- Props an easel's leaning frame from behind, one on each side.
- Positions are behind the frame's front and above the floor. The frame's hinge is at 51, 45. The brace's foot pivots on the skid at 360, 22.
- At the top, an M6 bolt slides along the frame on a line 27 mm in front of the hinge. From 265.5 to 352.5 above the hinge, measured along the frame, it must give leans of 1.5 to 16.3 degrees.
- A cross rail's upper rear corner lies at 310, 42.
- The foot bolt is M6 with a flat head, 17 across and 2.5 high, which may not protrude inward.
- The top bolt is M6 x 70 with a neck 6.3 square and 3 long. It must not turn, and at least 12 mm must remain for a knob after 35.2 mm of upright and washers.
- Push along the brace: 90 N.
- 600 a year.

Geometry gives the length. From the foot pivot to the bolt is 438 mm at both ends of the travel.

The width is bounded by the cross rail. At the most upright setting its corner lies 18 mm from the brace's centre line, so a brace 30 wide clears it by 3. The ends are half-rounds of 15 mm radius, which lets the foot swing. At 22 mm thick, the top bolt keeps 70 - 22 - 35.2 = 12.8 mm for the knob. A 90 N push along a section of 22 x 30 is nothing to mahogany.

The foot has a 6.2 hole and a flat seat 18 across and 3 deep, which sinks the bolt head. At the top, the square neck is driven into a recess 6.1 square over a 5.8 hole. The 0.2 mm of interference keeps the bolt from turning while the knob is worked.

The shape is symmetrical about its length, so one routed pattern serves both sides.

CAD program (OpenSCAD, mm):

```openscad
// Brace. Foot at the origin, inner face up. The tilt bolt's neck is driven into the square recess, so it cannot turn.

$fn = 96;

EASE = 3;  // radius on the timber's edges
FIT = 0.4;  // the neck's recess is this much deeper than the neck is long
M6 = 6;
HEAD_SEAT_D = 18;  // where the foot bolt's flat head is sunk
HEAD_SEAT_DEPTH = 3;
BRACE_L = 438;
BRACE_W = 30;
BRACE_T = 22;
PIVOT_HOLE = 6.2;
DRIVE_FIT = 0.2;  // the tilt bolt is this much larger than its seat in the brace
NECK_W = 6.3;
NECK_L = 3;
NECK_R = 1.5;

eps = 0.01;

module neck() {
    offset(r = NECK_R)
        square(NECK_W - DRIVE_FIT - 2 * NECK_R, center = true);
}

// round end of the timber, eased at both faces
module brace_end() {
    rotate_extrude()
        hull() {
            square([BRACE_W / 2 - EASE, BRACE_T]);
            for (z = [EASE, BRACE_T - EASE])
                translate([BRACE_W / 2 - EASE, z])
                    circle(r = EASE);
        }
}

module brace() {
    difference() {
        hull()
            for (x = [0, BRACE_L])
                translate([x, 0, 0])
                    brace_end();

        // recess for the tilt bolt's neck
        translate([BRACE_L, 0, BRACE_T - NECK_L - FIT])
            linear_extrude(NECK_L + FIT + eps)
                neck();

        // foot bolt
        translate([0, 0, -eps])
            cylinder(d = PIVOT_HOLE, h = BRACE_T + 2 * eps);
        translate([0, 0, BRACE_T - HEAD_SEAT_DEPTH])
            cylinder(d = HEAD_SEAT_D, h = HEAD_SEAT_DEPTH + eps);

        // tilt bolt
        translate([BRACE_L, 0, -eps])
            cylinder(d = M6 - DRIVE_FIT, h = BRACE_T + 2 * eps);
    }
}

brace();
```
